Two pipes of a vacuum furnace, 25 mm outside and 22 mm inside, each need a KF25 connection welded to their end, which makes 60 a year. Measured from the sealing face, the mating centring ring has a 26 mm lip that reaches 2.05 mm in, its O-ring is 28 x 5 mm, and the standard clamp grips a 40 mm rim with a 15° back, while its wing nut sweeps 9 mm behind the face. The joint must hold 0.013 mbar, and on the level pump pipe a valve and hose hang from it with 25 N, 110 mm in front of the face.

The face must stay flat and smooth although the part is welded to a thin pipe. So flange and stub are turned as one piece from 304 bar, with sealing face and recess cut in one chucking.

- **Stub:** it ends 20 mm behind the face, 11 mm beyond the wing nut's sweep. The weld's heat and bead so stay away from both seal and clamp.
- **Weld end:** 25 mm outside and 22 mm inside, as the pipe is. Two equal 1.5 mm walls melt evenly in a butt weld, and the bore has no step.
- **Strength at the weld:** 25 N x 130 mm = 3,250 N mm. The pipe's section modulus is 614 mm³, so the stress is about 5 N/mm².
- **Rim:** 40 mm across and 3 mm thick at its edge, with the 15° back that the clamp wedges on. The recess, 26.2 x 2.5 mm, leaves the ring's lip 0.1 mm all round and does not touch its end.

The model, in OpenSCAD:

```openscad
// KF weld flange.

$fn = 96;

RIM_T = 3;
RIM_SLOPE = tan(15);

// KF25 flange
KF_RIM = 40;
KF_RECESS = 26.2;
KF_DEEP = 2.5;
KF_STUB = 20;
PIPE_D = 25;
PIPE_BORE = 22;

// The profile of a rim with a 15 degree back, from its neck round to its bore; its face lies at z = 0.
function clamp_rim(rim, neck, recess, bore) =
    let (back = RIM_T + (rim - neck) / 2 * RIM_SLOPE)
    [
        [neck / 2, -back],
        [rim / 2, -RIM_T],
        [rim / 2, 0],
        [recess / 2, 0],
        [recess / 2, -KF_DEEP],
        [bore / 2, -KF_DEEP]
    ];

module flange() {
    rotate_extrude()
        polygon(concat(
            [[PIPE_BORE / 2, -KF_STUB], [PIPE_D / 2, -KF_STUB]],
            clamp_rim(KF_RIM, PIPE_D, KF_RECESS, PIPE_BORE)
        ));
}

flange();
```
